Between our robot's chassis and its upper half runs an open slot, 40.5 mm high, through which a lidar scans. Please design the cover that closes the slot's floor, within 456 x 432 mm and 130 mm corners, and hides what stands in its middle. 300 a year.

Datum: the robot's centre, on top of the base shell; front is -y. The lidar has a 78 x 78 mm flange, centred at y = -145. It must lift out upward with the cover in place, and see at least 200 degrees at z = 25.5.

To be hidden are mounts, a connector and a drip pan, within x = ±173 and y = -73 to 156. The cover lifts off over them once the upper half is away. A hex key must reach set screws from both sides at y = -52 and 80, z = 26.5. A 14 mm hose leaves rearward at x = 88, z = 17.5. From the upper half, M5 nuts 8.7 mm across hang down to z = 38.5 at (±190, ±66), and their screws' ends to z = 36.5. The shell's six M4 screws stand at (±120, -191), (±211, 0) and (±90, 195). Wiped with disinfectant.

The cover is a flat floor with a raised waist round the hidden parts. The waist is 376 x 272 mm inside at its foot and centred 42 mm behind the middle, so its front wall stays behind the lidar. With its corners rounded to 40 mm, the lidar sees about 215 degrees.

At 300 a year I form it from ABS sheet over a raised tool, 2 mm thick, with 5 degrees of draft so that it strips. It is 39 mm high and stays 1.5 mm under the upper half's plate; its rounded top edge clears the nuts that hang there by 0.8 mm. The top is routed open to 356 x 252 mm, which clears everything inside when the cover is lifted, and the rim left standing, between 8 and 9 mm wide, stiffens the wall.

The lidar's opening is 82 mm square, 2 mm larger all round than its flange. Four 9 mm holes in the waist's sides lead the key to the set screws. A 22 mm wide notch, open at the top, lets the hose out at the back. The screw holes are 5 mm, to allow for the forming's scatter.

CAD program (CadQuery, mm):

```python
"""Slot liner."""

import math
import cadquery as cq

BODY_W, BODY_D = 476, 452
CORNER, CROWN = 140, 1100
LAND = 4  # flat between two rolled radii
PLATE_T = 3  # chassis plates
CASTER_H, POST_L, SLOT_H = 82, 145, 44
FLOOR_TOP = CASTER_H + PLATE_T
ROOF_Z = FLOOR_TOP + POST_L
ROOF_TOP = ROOF_Z + PLATE_T
WIDE_HOLE = 5  # for M4, in formed plastic
BASE_WALL = 3.5
BASE_TOP = ROOF_TOP + BASE_WALL
LINER_T, LINER_GROW = 2, -12
WAIST_W, WAIST_D, WAIST_R, WAIST_Y = 376, 272, 40, 42  # the liner's raised waist
WAIST_H, WAIST_DRAFT, WAIST_EDGE, WAIST_RIM = 37, 5, 3, 10
SHELL_SCREWS = [(k * x, y) for k in (-1, 1) for x, y in ((120, -191), (211, 0), (90, 195))]
LIDAR_Y = -145
LIDAR_FLANGE = (78, 78, 3)
LIDAR_PLAY = 2
SEAT_SIZE = (25, 42, 24)
SLOT_POST_L = SLOT_H - SEAT_SIZE[2]
LOCK_Z = 10
KEY_WAY_D = 9  # in the liner's waist, for the set screws' key
DRAIN_AT = (88, 76)
DRAIN_Z = 254
HOSE_D = 14
HOSE_NOTCH_Z = DRAIN_Z - HOSE_D / 2 - 1 - BASE_TOP  # in the liner's waist


def polar(radius, angle, centre=(0, 0)):
    return centre[0] + radius * math.cos(math.radians(angle)), centre[1] + radius * math.sin(math.radians(angle))


SIDE_CENTRE, BACK_CENTRE = (BODY_W / 2 - CROWN, 0), (0, BODY_D / 2 - CROWN)
CORNER_REACH = math.hypot(CROWN - CORNER, LAND)
CENTRE_LINE = math.degrees(math.atan2(BACK_CENTRE[1], -SIDE_CENTRE[0]))
CENTRE_SPREAD = math.degrees(math.acos(math.dist(SIDE_CENTRE, BACK_CENTRE) / 2 / CORNER_REACH))
LAND_SKEW = math.degrees(math.asin(LAND / CORNER_REACH))
CORNER_CENTRE = polar(CORNER_REACH, CENTRE_LINE + CENTRE_SPREAD, SIDE_CENTRE)
CORNER_FROM, CORNER_TO = CENTRE_LINE + CENTRE_SPREAD - LAND_SKEW, CENTRE_LINE + 180 - CENTRE_SPREAD + LAND_SKEW


def land(grow):
    """The ends of the flat between a side's crown and the corner."""
    return polar(CROWN + grow, CORNER_FROM, SIDE_CENTRE), polar(CORNER + grow, CORNER_FROM, CORNER_CENTRE)


def plan(grow):
    """The robot's outline, grown all round."""
    side, start = land(grow)
    middle = polar(CORNER + grow, (CORNER_FROM + CORNER_TO) / 2, CORNER_CENTRE)
    end, back = polar(CORNER + grow, CORNER_TO, CORNER_CENTRE), polar(CROWN + grow, CORNER_TO, BACK_CENTRE)
    half_w, half_d = BODY_W / 2 + grow, BODY_D / 2 + grow
    return (
        cq.Workplane("XY")
        .moveTo(side[0], -side[1])
        .threePointArc((half_w, 0), side)
        .lineTo(*start)
        .threePointArc(middle, end)
        .lineTo(*back)
        .threePointArc((0, half_d), (-back[0], back[1]))
        .lineTo(-end[0], end[1])
        .threePointArc((-middle[0], middle[1]), (-start[0], start[1]))
        .lineTo(-side[0], side[1])
        .threePointArc((-half_w, 0), (-side[0], -side[1]))
        .lineTo(-start[0], -start[1])
        .threePointArc((-middle[0], -middle[1]), (-end[0], -end[1]))
        .lineTo(-back[0], -back[1])
        .threePointArc((0, -half_d), (back[0], -back[1]))
        .lineTo(end[0], -end[1])
        .threePointArc((middle[0], -middle[1]), (start[0], -start[1]))
        .close()
    )


def oblong(size, radius, at=(0, 0), z=0):
    outline = cq.Sketch().rect(size[0], size[1]).vertices().fillet(radius)
    return cq.Workplane("XY", origin=(at[0], at[1], z)).placeSketch(outline)


THROUGH = dict(until=600, both=True)
KEY_WAYS = [(y, ROOF_TOP + SLOT_POST_L + LOCK_Z - BASE_TOP) for y in (-52, 80)]


def liner_form(lift):
    """The underside of the slot liner as a solid, or the face that far above it."""
    waist = oblong((WAIST_W + 2 * lift, WAIST_D + 2 * lift), WAIST_R + lift, (0, WAIST_Y)).extrude(
        WAIST_H + lift, taper=WAIST_DRAFT
    )
    waist_foot = cq.selectors.BoxSelector(
        (-BODY_W / 2, -BODY_D / 2, lift - 1), (BODY_W / 2, BODY_D / 2, lift + 1)
    )
    return (
        oblong((BODY_W + 30, BODY_D + 30), 10, z=lift)
        .extrude(-10)
        .union(waist)
        .faces(">Z")
        .edges()
        .fillet(WAIST_EDGE + lift)
        .edges(waist_foot)
        .fillet(WAIST_EDGE + LINER_T - lift)
    )


def waist_opening():
    return oblong((WAIST_W - 2 * WAIST_RIM, WAIST_D - 2 * WAIST_RIM), WAIST_R - WAIST_RIM, (0, WAIST_Y))


def hose_notch():
    return oblong((HOSE_D + 8, 36), 8, (DRAIN_AT[0], WAIST_Y + WAIST_D / 2 - 4), HOSE_NOTCH_Z)


def lidar_way():
    return oblong([s + 2 * LIDAR_PLAY for s in LIDAR_FLANGE], 6 + LIDAR_PLAY, (0, LIDAR_Y))


liner = (
    plan(LINER_GROW)
    .extrude(WAIST_H + 2 * LINER_T)
    .intersect(liner_form(LINER_T))
    .cut(liner_form(0))
    .cut(waist_opening().extrude(**THROUGH))
    .cut(hose_notch().extrude(WAIST_H))
    .cut(lidar_way().extrude(**THROUGH))
    .cut(cq.Workplane("YZ").pushPoints(KEY_WAYS).circle(KEY_WAY_D / 2).extrude(**THROUGH))
    .cut(cq.Workplane("XY").pushPoints(SHELL_SCREWS).circle(WIDE_HOLE / 2).extrude(**THROUGH))
)

result = liner
```
